An insulating ring that carries 80 kV must go onto a plastic flange at one angle only, because a live lead passes from one to the other. This part sets that angle, before the ring's nut can be turned.

Zero is the flange's rear face. The flange is 10 mm thick, with a 4 mm reamed hole on radius 59.3. Walls beside it are thin, so that hole can't grow. The ring has a recess over the flange, and its own hole, 4.3 mm across, runs from 18.5 to 31 mm. Within the recess, 10 mm across is free round the pin.

The nut's friction is mostly taken by the flange; allow 1 N m on the pin. It stays in the flange when the ring comes off. Quantity: 100 a year.

Metal so near a live ring would shorten the insulation, so the pin is acetal, turned from rod, each end up to a collar.

Both ends are 4.05 mm. The rear one is a light press fit in the flange's 4 mm hole and fills its 10 mm. The front one slides in the ring's 4.3 mm hole for 11.5 mm, and stops 1 mm short of its bottom.

Between them, from 10 to 18 mm, a collar of 8 mm crosses the ring's recess. It seats on the flange, which sets the depth of the press fit, and stiffens the free length. It ends 0.5 mm before the ring's hole, so it never holds the ring off.

The drag of 1 N m is 17 N at this radius. Even without the collar's support, the bending stress at the flange is 17 × 8.5 / 6.5 = 22 MPa. A 1 mm chamfer leads the ring on.

CAD program (CadQuery, mm):

```python
"""Ring pin."""

import cadquery as cq

BODY_FLANGE = 10
RING_PIN_D = 4
RING_PIN_L = 30
PIN_END_R, PIN_COLLAR_R, PIN_COLLAR_TOP = RING_PIN_D / 2 + 0.025, 4, BODY_FLANGE + 8  # slim where the walls are narrow; its collar seats on the flange

pin = (
    cq.Workplane("XY")
    .circle(PIN_END_R)
    .extrude(RING_PIN_L)
    .faces("<Z")
    .edges()
    .chamfer(0.5)
    .faces(">Z")
    .edges()
    .chamfer(1)
)

collar = (
    cq.Workplane("XY")
    .workplane(offset=BODY_FLANGE)
    .circle(PIN_COLLAR_R)
    .extrude(PIN_COLLAR_TOP - BODY_FLANGE)
    .faces("|Z")
    .edges()
    .chamfer(0.3)
)

result = pin.union(collar)
```
